An M6 screw of class 12.9 clamps a thin-walled steel tube between a steel plate above and a slotted aluminium bar below. The tube is 40 mm high with 2 mm walls, and it would cave in under the screw. Design the insert that prevents this.

The screw runs vertically through the middle of the tube's 50 mm width into a nut in the bar's slot, which is 8.2 mm wide at its mouth. The insert has to stay in the tube when the screw is out, since nobody can reach inside to hold it. Fully tightened, the screw can pull with about 16 kN. The tube is mild steel and is painted after fabrication.

The screw's force should run straight from plate to bar, so the insert is a sleeve exactly as long as the tube is high, 40 mm. Its ends lie flush with both walls.

A 6.6 mm bore clears the M6 screw. At 12 mm outside diameter the ring has 79 mm², and 61 mm² at its chamfered ends. The full 16 kN would press those with 263 MPa, above the yield of S235, so the screw is tightened for about 8 kN only. The sleeve is wider than the 8.2 mm slot but touches just 14 mm² of the bar's lips, so the tube's wall, joined to it, has to spread the load.

Mild steel lets it be welded into the tube, which keeps it in place for good. The weld runs all round the lower end, through the wall's full 2 mm, and is ground flush, since a raised bead would hold the tube off the slotted bar. The sleeve is turned from bar, with 0.5 mm chamfers at both ends to start it in its holes.

CAD program (FreeCAD, mm):

```python
"""Beam sleeve."""

import FreeCAD as App
import Part
from FreeCAD import Vector

CLEAR = {4: 4.5, 5: 5.5, 6: 6.6, 8: 9, 10: 11, 12: 13.5, 16: 17.5}
BEAM_SLEEVE_D = 12
PROFILE = 40


def half_section(outside, inside):
    """The section of a turned piece, from its (diameter, z) rows, each list rising in z."""
    points = [Vector(d / 2, 0, z) for d, z in [*outside, *inside[::-1]]]
    return Part.Face(Part.makePolygon(points + points[:1]))


def step(d, low, high, below=0, above=0):
    """The rows of one diameter; a chamfer is positive on a shaft and negative in a bore."""
    start = [(d - 2 * below, low), (d, low + abs(below))] if below else [(d, low)]
    return start + ([(d, high - abs(above)), (d - 2 * above, high)] if above else [(d, high)])


BEAM_SLEEVE_OUTSIDE, BEAM_SLEEVE_INSIDE = step(BEAM_SLEEVE_D, 0, PROFILE, 0.5, 0.5), step(CLEAR[6], 0, PROFILE)

section = half_section(BEAM_SLEEVE_OUTSIDE, BEAM_SLEEVE_INSIDE)
result = section.revolve(Vector(0, 0, 0), Vector(0, 0, 1), 360)
Part.show(result)
```
